This gear turns a robot vacuum's side brush at 150 rpm with 0.008 N m, or 0.035 when the brush is caught. Measured down its axis from the gearbox's motor face, an acetal plate with a 5.2 mm bore lies from 0 to 2, the acetal roof with a 7.25 bore from 12 to 14, a chassis sleeve of at least 7.3 bore from 14 to 26.5, and the brush's hub, with a 4.8 mm square hole, from 29.0 to 32.1, held by a 2.2 screw from below. An acetal pinion (12 teeth, module 0.5, shift +0.3) drives it 19 mm from the axis between 6.4 and 11.8, and the pinion's own large wheel comes within 6.6 mm of the axis between 2.6 and 6.4; the case leaves a radius of 17. Hair and dust reach the lower end; 200,000 a year.

Gear and shaft are one nylon moulding, which runs dry in the acetal plate and roof, so there are no bushes to buy.

A distance of 19 mm at module 0.5 gives 64 teeth, shifted −0.3 to suit the pinion. They lie from 7.2 to 11 and reach radius 16.4, clear of the case and 0.8 below the pinion's large wheel. A caught brush loads a tooth with only 0.035 / 0.016 = 2.2 N, so a groove 2 mm deep thins the disc to a 1.8 mm web and evens the cooling.

The upper journal is 5 mm across and the lower one about 7.0, each with some 0.2 mm of play. Shoulders at 2.2 and 11.8 take thrust with 0.2 to spare.

The shaft tapers to 6.7 mm, clear of the sleeve, and ends in a 4.8 square 3.2 long. It is cored from the top; from below a 1.8 mm hole takes the screw, and a wall between them shuts out dust.

CAD program (FreeCAD, mm):

```python
"""Brush output gear; z runs down its axis from the gearbox's motor face, so the part stands upside down here."""

import math
import FreeCAD as App
import Part
from FreeCAD import Vector

DRAFT = 0.6
EASY_DRAFT = 1.2
FINE_PILOT = 1.7
GEAR_PLATE = 2
GEAR_ROOF = 12
GEAR_CASE = 14
HIGH = (7.2, 11)
SHIFT = 0.3
BACKLASH = 0.06

BRUSH_STAGES, BRUSH_SEAT, BRUSH_CASE_Z = [(0.5, 12, 48), (0.5, 12, 64)], 6.4, 24.5


def rod(d, z0, z1):
    return Part.makeCylinder(d / 2, abs(z1 - z0), Vector(0, 0, min(z0, z1)))


def peg(d, z0, z1, draft=DRAFT):
    """A round boss, or a core pin, that is d across at z0 and narrows toward z1."""
    height = abs(z1 - z0)
    return Part.makeCone(d / 2, d / 2 - math.tan(math.radians(draft)) * height, height, Vector(0, 0, z0), Vector(0, 0, z1 - z0))


def gear(module, teeth, shift, z0, z1, gap_on_x=False):
    """Involute spur teeth of 20 degrees; a tooth lies on +x, or a gap."""
    angle = math.radians(20)
    pitch, base = module * teeth / 2, module * teeth / 2 * math.cos(angle)
    root, tip = pitch + module * (shift - 1.25), pitch + module * (shift + 1)
    middle = (max(base, root) + tip) / 2

    def involute(a):
        return math.tan(a) - a

    def half(r):
        thickness = module * (math.pi / 2 + 2 * shift * math.tan(angle)) - BACKLASH
        return thickness / (2 * pitch) + involute(angle) - involute(math.acos(min(base / r, 1)))

    def spot(k, r, side):
        a = (k + gap_on_x / 2) * 2 * math.pi / teeth + side * half(r)
        return Vector(r * math.cos(a), r * math.sin(a), z0)

    edges = []
    for k in range(teeth):
        edges += [Part.Arc(spot(k, root, -1), spot(k, middle, -1), spot(k, tip, -1)).toShape(),
                  Part.LineSegment(spot(k, tip, -1), spot(k, tip, 1)).toShape(),
                  Part.Arc(spot(k, tip, 1), spot(k, middle, 1), spot(k, root, 1)).toShape(),
                  Part.LineSegment(spot(k, root, 1), spot((k + 1) % teeth, root, -1)).toShape()]
    return Part.Face(Part.Wire(edges)).extrude(Vector(0, 0, z1 - z0))


def wheel_gear(stage, plane, recess, shift=-SHIFT, gap_on_x=True):
    """A stage's large gear, thinned to a web from its face at the higher (1) or lower (-1) z."""
    module, _, teeth = stage
    face = plane[recess > 0]
    ring = rod(module * (teeth - 3) - 3.4, face, face - 2 * recess).cut(rod(9, face, face - 2 * recess))
    return gear(module, teeth, shift, *plane, gap_on_x).cut(ring)


def rounded_square(size, r, z):
    h = size / 2
    c = h - r
    m = c + r * math.sqrt(0.5)
    edges = []
    for k in range(4):
        turn = App.Rotation(Vector(0, 0, 1), 90 * k)
        a, b, mid, d = [turn.multVec(Vector(x, y, z)) for x, y in ((h, -c), (h, c), (m, m), (c, h))]
        edges += [Part.LineSegment(a, b).toShape(), Part.Arc(b, mid, d).toShape()]
    return Part.Wire(edges)


def square(z0, z1, size, r=0.5):
    """A rounded square that has its full size at z0 and narrows toward z1."""
    inset = math.tan(math.radians(DRAFT)) * abs(z1 - z0)
    return Part.makeLoft([rounded_square(size, r, z0), rounded_square(size - 2 * inset, r - inset, z1)], True, True)


end = BRUSH_CASE_Z + GEAR_CASE - BRUSH_SEAT
output = wheel_gear(BRUSH_STAGES[1], HIGH, -1).multiFuse([
    peg(7, HIGH[0], GEAR_PLATE + 0.2),
    rod(5, 0, GEAR_PLATE + 0.2),
    rod(8.8, HIGH[1], GEAR_ROOF - 0.2),
    peg(7.02, GEAR_ROOF - 0.2, end - 3.2),
    square(end - 3.2, end, 4.8),
]).removeSplitter()
output = output.cut([peg(2.8, 0, end - 8.4), peg(FINE_PILOT + 0.1, end, end - 6.8, EASY_DRAFT)])

result = output
Part.show(result)
```
